This forearm carries a welding robot's wrist on one side, so that the torch cable can run free beside it; 150 a year. The datum is the roll reducer's output face, x forward along the roll axis: that output is 97 mm across, enters by 3 mm and has twelve M5 threads on a 72 mm circle, and a 54 mm sleeve seat on the same axis admits a 16 mm torch cable and three thin leads. The wrist's reducer seats at x = 465 on a face at y = -64 looking toward the axis, with a 74 mm body and twelve M3 on 84 mm; its 40 mm square motor drives it by belt from 372 mm behind and 44 mm above, on the outer side. Bending near the tip reaches 150 N m in any direction, with spatter and dust about.

The shape runs from a round root on the axis to a flat blade beside it, with rooms for motor and leads. Sand-cast A356 with cores gives this in one piece; the mould parts through both axes.

The root is a 12 mm web. An 88 mm tunnel behind it lets the cable out sideways and also admits the driver for the twelve root screws.

The blade is about 34 × 86 mm with 7 mm walls. At a hand window near the tip its modulus is about 9 cm³ sideways, so 150 N m gives 17 MPa. At the tip a solid ring, 16 mm wide and 36 mm deep, surrounds the wrist reducer's bore and keeps that seat stiff.

The whole outer side is milled flat at y = -100. Motor plate, belt cover and lead guard all screw to this one face, and it lies parallel to the wrist reducer's seat, so the belt runs true. A window lets the motor in from outside.

The part in CadQuery (millimetres):

```python
"""Forearm."""

import math
import cadquery as cq

WRIST_X = 645  # elbow to wrist centre
DRAFT = 1.5
STOCK = 3
LEAD = 0.5
SLOPE = math.tan(math.radians(DRAFT))
PITCH = {3: 0.5, 4: 0.7}
CLEAR = {5: 5.5}
INDEX_PIN = (4, 12)
ROLL_WAVE_OUT, ROLL_WAVE_OUT_D = 25, 97
ROLL_WAVE_OUT_CIRCLE, ROLL_WAVE_OUT_COUNT, ROLL_WAVE_OUT_SCREW = 72, 12, 5
BEND_WAVE_CIRCLE, BEND_WAVE_SCREW, BEND_WAVE_BODY = 84, 3, 74
WAVE_SCREWS = 12
WAVE_PILOT_H = 3
BELT_PITCH, BELT_TEETH, BELT_LENGTH = 3, (40, 48), 882  # HTD


def top(z, x=0, y=0):
    return cq.Plane((x, y, z), (1, 0, 0), (0, 0, 1))


def right(y, x=0, z=0):
    return cq.Plane((x, y, z), (1, 0, 0), (0, -1, 0))


def left(y, x=0, z=0):
    return cq.Plane((x, y, z), (-1, 0, 0), (0, 1, 0))


def front(x, y=0, z=0):
    return cq.Plane((x, y, z), (0, 1, 0), (1, 0, 0))


def rear(x, y=0, z=0):
    return cq.Plane((x, y, z), (0, -1, 0), (-1, 0, 0))


def polar(r, angle, x=0, y=0):
    return x + r * math.cos(math.radians(angle)), y + r * math.sin(math.radians(angle))


def bolt_circle(d, count, start=0):
    return [polar(d / 2, start + 360 * k / count) for k in range(count)]


def belt_centres(pitch, teeth, length):
    small, large = [count * pitch / (2 * math.pi) for count in teeth]
    strands = length - math.pi * (small + large)
    return (strands + math.sqrt(strands ** 2 - 8 * (large - small) ** 2)) / 4


def outline(plane, *points):
    """A closed wire through corners (x, y) or (x, y, radius), counter-clockwise."""
    spots = [cq.Vector(p[0], p[1]) for p in points]
    path = cq.Workplane(plane)
    for k, spot in enumerate(spots):
        r = points[k][2] if len(points[k]) > 2 else 0
        start = spot
        if r:
            a, b = (spots[k - 1] - spot).normalized(), (spots[(k + 1) % len(spots)] - spot).normalized()
            half = math.acos(a.dot(b)) / 2
            start = spot + a * (r / math.tan(half))
            middle = spot + (a + b).normalized() * (r / math.sin(half) - r)
            end = spot + b * (r / math.tan(half))
        path = path.lineTo(start.x, start.y) if k else path.moveTo(start.x, start.y)
        if r:
            path = path.threePointArc(middle, end)
    return path.close()


def rect(plane, x0, x1, y0, y1, r=0):
    return outline(plane, (x0, y0, r), (x1, y0, r), (x1, y1, r), (x0, y1, r))


def disc(plane, d):
    return cq.Workplane(plane).circle(d / 2)


def drafted(plane, x0, x1, y0, y1, radii):
    """A rounded section of a casting, widest at y = 0; the radii go counter-clockwise from (x0, y0)."""
    r = radii if isinstance(radii, tuple) else (radii,) * 4
    low, high = -y0 * SLOPE, y1 * SLOPE
    return outline(plane, (x0, 0), (x0 + low, y0, r[0]), (x1 - low, y0, r[1]), (x1, 0), (x1 - high, y1, r[2]), (x0 + high, y1, r[3]))


def eased(rows, step):
    """Rows at even steps, on curves through the given ones that never overshoot."""
    rates = [[(v - u) / (b[0] - a[0]) for u, v in zip(a, b)] for a, b in zip(rows, rows[1:])]
    slopes = [rates[0], *([2 * p * q / (p + q) if p * q > 0 else 0 for p, q in zip(a, b)] for a, b in zip(rates, rates[1:])), rates[-1]]
    count, out = round((rows[-1][0] - rows[0][0]) / step), []
    for i in range(count + 1):
        s = rows[0][0] + (rows[-1][0] - rows[0][0]) * i / count
        k = max(j for j in range(len(rows) - 1) if rows[j][0] <= s)
        h = rows[k + 1][0] - rows[k][0]
        t = (s - rows[k][0]) / h
        out.append([(1 + 2 * t) * (1 - t) ** 2 * a + t * (1 - t) ** 2 * h * p + t * t * (3 - 2 * t) * b + t * t * (t - 1) * h * q
                    for a, b, p, q in zip(rows[k], rows[k + 1], slopes[k], slopes[k + 1])])
    return out


def lofted(sections):
    return cq.Workplane(obj=cq.Solid.makeLoft([section.val() for section in sections]))


def turned(plane, *profile):
    """Revolves corners (radius, height) about the plane's normal."""
    side = cq.Plane(plane.origin, plane.xDir, -plane.yDir)
    return outline(side, *profile).revolve(360, (0, 0, 0), (0, 1, 0))


def pierce(plane, points, d, depth):
    """Round holes from the plane down into the piece."""
    return cq.Workplane(plane).pushPoints(points).circle(d / 2).extrude(-depth)


def bore(plane, d, depth, lead=LEAD):
    return turned(plane, (0, -depth), (d / 2, -depth), (d / 2, -lead), (d / 2 + lead, 0), (0, 0))


def tapped(plane, points, d, depth, spare=2):
    """Blind threads; spare: pitches drilled past the tap."""
    return pierce(plane, points, d, depth).union(pierce(plane, points, d - PITCH[d], depth + spare * PITCH[d]))


CENTRE = [(0, 0)]


def zero_hole(plane):
    """One on each side of a joint: they are in line, and take the two pins of the mastering gauge, when the axis stands at zero"""
    return pierce(plane, CENTRE, 3, 5)


ROLL_SEAT_X = 155
ROLL_SLEEVE_SEAT = 54  # the sleeve shields the leads from a reducer's fast shaft
FOREARM_X = ROLL_SEAT_X + ROLL_WAVE_OUT
TIP_X, TIP_R, ROOT_R, ROOT_T, FOREARM_WALL = WRIST_X - FOREARM_X, 53, 84, 12, 7
FOREARM_SIDE_Y, BEND_SEAT_Y, TUNNEL_D, TUNNEL_L = -100, -64, 88, 240
FOREARM_ROWS = [  # x, y0, y1, z0, z1, outer corner, inner corner
    (16, -75, 75, -75, 75, 64, 64), (46, -105, 68, -78, 82, 10, 46), (115, -105, 40, -78, 85, 9, 22), (150, -105, 12, -76, 85, 9, 20), (205, -105, -32, -49, 82, 9, 16),
    (260, -105, -58, -23, 73, 9, 12), (310, -105, -65, -24, 64, 9, 11), (380, -105, -66, -33, 53, 9, 11), (455, -105, -66, -42, 44, 9, 11)]
FOREARM_SIDE, BEND_SEAT = right(FOREARM_SIDE_Y), left(BEND_SEAT_Y, TIP_X)
BELT_CENTRES = belt_centres(BELT_PITCH, BELT_TEETH, BELT_LENGTH)
BEND_MOTOR_Z = 44
BEND_MOTOR = (TIP_X - math.sqrt(BELT_CENTRES ** 2 - BEND_MOTOR_Z ** 2), BEND_MOTOR_Z)
MOTOR_PLATE_SCREWS = [(36, 7), (36, -16), (-16, -31), (14, -31)]
GUARD_SCREWS = [(TIP_X - 55, -3), (TIP_X - 55, 13)]
ROOT_STOCK, ROOT_SEAT_D = 2.5, 85
FOREARM_WINDOWS = [(BEND_MOTOR[0] - 31, BEND_MOTOR[0] + 25, BEND_MOTOR_Z - 23, BEND_MOTOR_Z + 23, 5), (72, 140, -56, -6, 12), (350, 394, -8, 28, 10)]
MOTOR_COVER_SCREWS, BELT_COVER_SCREWS = [(60, -58), (59, -6), (156, -52), (160, 36), (236, 27)], [(280, 22), (336, 15), (TIP_X + 44, 0)]
CAP_SEATS = {"rear": (55, 92), "front": (-47, 246)}  # y, x


def wave_pin(out_circle, out_count):
    """Where the pin that clocks a link stands in the reducer's output, between two screws."""
    return polar(out_circle / 2, 90 + 180 / out_count)


PIN_X, PIN_Y = wave_pin(ROLL_WAVE_OUT_CIRCLE, ROLL_WAVE_OUT_COUNT)
FOREARM_CUTS = {
    **{f"{end} cap seat": pierce(left(y + STOCK, x), CENTRE, 18, STOCK) for end, (y, x) in CAP_SEATS.items()},
    **{f"{end} cap thread": tapped(left(y, x), CENTRE, 4, 7.5) for end, (y, x) in CAP_SEATS.items()},
    "cover face": rect(FOREARM_SIDE, 20, TIP_X + TIP_R + 2, -82, 90).extrude(8),
    "motor plate threads": pierce(right(FOREARM_SIDE_Y, *BEND_MOTOR), MOTOR_PLATE_SCREWS, 4, FOREARM_WALL + 3),
    "motor cover threads": tapped(FOREARM_SIDE, MOTOR_COVER_SCREWS, 4, 10),
    "belt cover threads": tapped(FOREARM_SIDE, BELT_COVER_SCREWS, 4, 10),
    "guard threads": tapped(FOREARM_SIDE, GUARD_SCREWS, 4, 10),
    "tooling holes": pierce(FOREARM_SIDE, [(TIP_X - 57, z) for z in (-22, 34)], CLEAR[5], BEND_SEAT_Y - FOREARM_SIDE_Y),  # bolt it to the mill's plate
    "reducer face": disc(BEND_SEAT, 2 * TIP_R + 2).extrude(5),
    "reducer pilot": bore(BEND_SEAT, BEND_WAVE_BODY, BEND_SEAT_Y - FOREARM_SIDE_Y),
    "reducer threads": tapped(BEND_SEAT, bolt_circle(BEND_WAVE_CIRCLE, WAVE_SCREWS), BEND_WAVE_SCREW, 9),
    "root face": disc(rear(-WAVE_PILOT_H), 2 * ROOT_R + 2).extrude(6),
    "root pilot": bore(rear(-WAVE_PILOT_H), ROLL_WAVE_OUT_D, WAVE_PILOT_H),
    "sleeve seat": bore(rear(0), ROLL_SLEEVE_SEAT, ROOT_T + ROOT_STOCK + 1),
    "root holes": pierce(rear(0), bolt_circle(ROLL_WAVE_OUT_CIRCLE, ROLL_WAVE_OUT_COUNT), CLEAR[ROLL_WAVE_OUT_SCREW], ROOT_T + ROOT_STOCK),
    "root pin hole": pierce(rear(0), [(-PIN_X, PIN_Y)], INDEX_PIN[0], INDEX_PIN[1] / 2 + 1),
    "root screw seat": disc(rear(ROOT_T), ROOT_SEAT_D).extrude(-(ROOT_STOCK + 1)),
}
FOREARM_JIG_CUTS = {"roll zero hole": zero_hole(top(ROOT_R, 5)), "bend zero hole": zero_hole(top(TIP_R, TIP_X, BEND_SEAT_Y - 16))}


def forearm_form():
    form = turned(front(0), (0, -9), (ROOT_R, -9), (ROOT_R, FOREARM_ROWS[0][0], 3), (0, FOREARM_ROWS[0][0]))
    # a flat roof over the root, with its crest in the parting
    form = form.intersect(drafted(right(400), -7.5, 400, -400, 400, 0).extrude(800))
    for rows in (FOREARM_ROWS[:2], eased(FOREARM_ROWS[1:], 28)):
        form = form.union(lofted([drafted(front(x), y0, y1, z0, z1, (a, b, b, a)) for x, y0, y1, z0, z1, a, b in rows]))
    form = form.union(turned(BEND_SEAT, (0, -43), (TIP_R, -41.5), (TIP_R, 2.5), (0, 4)))
    for y, x in CAP_SEATS.values():
        form = form.union(turned(left(y, x), (0, -13), (7.5, -13), (7.5, 2.3), (0, 2.6)))
    return form


def forearm_hollow():
    w, wall_y = FOREARM_WALL, FOREARM_SIDE_Y + FOREARM_WALL
    rows = [row for row in eased(FOREARM_ROWS[1:], 28) if row[0] < 410]
    return lofted([drafted(front(x), wall_y, y1 - w - (x < 250), z0 + w, z1 - w, (5, max(b - w, 5), max(b - w, 5), 5)) for x, _, y1, z0, z1, _, b in rows])


def forearm_room():
    room = forearm_hollow()
    room = room.union(disc(front(ROOT_T + ROOT_STOCK), TUNNEL_D).extrude(TUNNEL_L - ROOT_STOCK))  # way of the torch cable and of the driver
    room = room.union(outline(left(20), (-86, 0, 24), (-127, 31), (-127, -31)).extrude(30))  # blunts the lip where the tunnel breaks out
    for window in FOREARM_WINDOWS:
        room = room.union(rect(right(FOREARM_SIDE_Y + 15), *window).extrude(24))
    return room.union(disc(left(BEND_SEAT_Y + 6, TIP_X), BEND_WAVE_BODY - 2 * STOCK).extrude(-51))


forearm = forearm_form().cut(forearm_room())
for tool in (*FOREARM_CUTS.values(), *FOREARM_JIG_CUTS.values()):
    forearm = forearm.cut(tool)

result = forearm
```
